When an arm is pushed on to our quadcopter, its electrical plug has to meet a fixed socket blind. Your part holds that plug in the arm's sleeve and closes the sleeve around it.

Measure from the sleeve's open mouth. The bore is 30 mm up to 68 mm, then widens over a 1 mm cone to 32 mm. Your part goes in from the wide end. The plug's body is 15.6 × 8.4 mm, bevelled along one short side to show the polarity, and lies on the axis from 67.5 to 83.5 mm; its leads leave at the back. The sleeve has a 3.3 mm rivet hole in its underside, at 78 mm. The rivet is set once your part is in, and its tail, 4.6 mm thick, then sticks 4.4 mm into the bore.

Plugging in pushes the plug away from the mouth, pulling off draws it toward the mouth. We need 80 of these holders a year, four for each of 20 quadcopters.

A keyed pocket inside a round bung is awkward to machine and easy to print, so this is sintered PA12, as built.

The bung is 31.7 mm across, 0.3 mm under the bore, which leaves room for epoxy. Its front edge has a 1 mm bevel that lands on the sleeve's cone. Pulling an arm off therefore draws the holder against metal; only plugging in loads its bond to the sleeve.

A 2 mm front disc closes the sleeve. Behind it a box with 1.4 mm walls holds the plug over 15 of its 16 mm, so it cannot tilt before it meets the socket. The pocket has 0.2 mm of play and the plug's own bevel, so the plug cannot be bonded into the holder with its poles swapped. The round bung itself can still turn in the sleeve: bond it with the hole in its underside over the sleeve's rivet hole, and let the epoxy set with the arm pinned fully home on the quadcopter and the plug in its socket, which lines both up and sets the plug's depth, as the pocket has no stop.

A 1.5 mm skirt keeps the bung straight in the bore. A 5 mm hole through its underside clears the rivet's tail, which ends short of the box.

CAD program (CadQuery, mm):

```python
"""Plug holder. Closes the root sleeve and holds the arm's plug, which mates as the arm goes home."""

import cadquery as cq

WALL = 1.5
SLEEVE_BORE = 32
RIVET_X = 18
SLEEVE_L = 60
HOLDER_STEP = 68
PLUG_HOLDER_L = 15
BUNG_PLAY = 0.3
XT60 = (17.5, 15.6, 8.4)


def keyed(width, height, start, length):
    """The one-way outline of an XT connector, along x. The bevelled side, -y, is the minus pole."""
    return (
        cq.Workplane("YZ", origin=(start, 0, 0))
        .rect(width, height)
        .extrude(length)
        .edges("|X and <Y")
        .chamfer(height / 4)
    )


outer, end = (SLEEVE_BORE - BUNG_PLAY) / 2, HOLDER_STEP + PLUG_HOLDER_L
holder = (
    cq.Workplane("XZ")
    .polyline([
        (HOLDER_STEP, 0),
        (HOLDER_STEP, outer - 1),
        (HOLDER_STEP + 1, outer),
        (end, outer),
        (end, outer - WALL),
        (HOLDER_STEP + 2, outer - WALL),
        (HOLDER_STEP + 2, 0),
    ])
    .close()
    .revolve(360, (0, 0, 0), (1, 0, 0))
    .union(keyed(XT60[1] + 2 * WALL, XT60[2] + 2 * WALL, HOLDER_STEP, PLUG_HOLDER_L))
    .cut(keyed(XT60[1] + 0.2, XT60[2] + 0.2, HOLDER_STEP, PLUG_HOLDER_L))
)
rivet_hole = (
    cq.Workplane("XY", origin=(SLEEVE_L + RIVET_X, 0, -SLEEVE_BORE))
    .circle(5 / 2)
    .extrude(SLEEVE_BORE - 10)
)

result = holder.cut(rivet_hole)
```
